A suction gripper lifts 30 kg cartons on two forward arms. Their free front ends must be tied together, so that a carton held off centre does not push one arm below the other.
- Arms: profile 30 wide and 60 high, centred 90 to each side of the middle, with square-cut ends in one plane.
- Each end has two M6 threads, 20 deep, 15 above and below the arm's centre.
- Worst load: one arm takes the whole 294 N, and the tie passes half of it across.
- The cups' lips hang 46 below the arms' centre and must touch the carton first.
- Nothing limits the room ahead or above.
- People work near the machine by day: no sharp corner toward them.

One per robot, 20 robots a year.

The tie needs height to keep the arms level, and a flat face against both ends. A length of 30 × 60 slotted profile in 6063-T6, set with its 60 side upright, gives both without any shaping. It is sawn to 210, flush with the arms' outer faces, drilled, and tumbled to break the edges.

Its underside lies 30 below the arms' centre, so the cups still stand 16 lower.

Four 6.6 mm holes go through the 30 mm depth, at ±90 along the bar and ±15 in height. They fall on the middle of the profile's slots, so the drill cuts only the core, and the screw heads bear on the slot's lips. Two screws per arm, 30 apart, pass the bending from arm to arm, which one screw could not.

The model, in CadQuery:

```python
"""Clamp bar. Its centre is the origin; it lies along z, with y up and x toward the arms."""

import cadquery as cq

BOTH = (-1, 1)
TAP_DRILL = {3: 2.5, 4: 3.3, 5: 4.2, 6: 5, 8: 6.8, 10: 8.5}
CLEAR = {3: 3.4, 4: 4.5, 5: 5.5, 6: 6.6, 8: 9, 10: 11}
ARM_X = 90
ARM_W = 30
ARM_H = 60


def square(u, v=None):
    return [(a * u, b * (u if v is None else v)) for a in BOTH for b in BOTH]


def slot_outline(half):
    return half + [(-x, y) for x, y in half[::-1]]


def profile_30x60(length):
    """30 x 60 profile, slot 6, two cores of 5."""
    body = cq.Workplane("XY").box(ARM_W, ARM_H, length).edges("|Z").fillet(2)
    slot = (
        cq.Workplane("XY")
        .polyline(slot_outline([(3.4, 16), (3.4, 12.8), (8.2, 12.8), (8.2, 10.5), (4, 6)]))
        .close()
        .extrude(length / 2, both=True)
    )
    for s in BOTH:
        for a in (90, 270, 90 - 90 * s):
            body = body.cut(slot.rotate((0, 0, 0), (0, 0, 1), a).translate((0, s * ARM_H / 4, 0)))
    chamber = (
        cq.Workplane("XY")
        .polyline(slot_outline([(4, -9.5), (9, -4.8), (12.8, -4.8), (12.8, 4.8), (9, 4.8), (4, 9.5)]))
        .close()
        .extrude(length / 2, both=True)
    )
    cores = (
        cq.Workplane("XY")
        .pushPoints([(0, s * ARM_H / 4) for s in BOTH])
        .circle(TAP_DRILL[6] / 2)
        .extrude(length / 2, both=True)
    )
    return body.cut(chamber).cut(cores)


ARM_SCREWS = square(ARM_X, ARM_H / 4)

screw_holes = (
    cq.Workplane("YZ")
    .pushPoints([(b, a) for a, b in ARM_SCREWS])
    .circle(CLEAR[6] / 2)
    .extrude(ARM_W / 2, both=True)
)

result = profile_30x60(2 * ARM_X + ARM_W).cut(screw_holes)
```
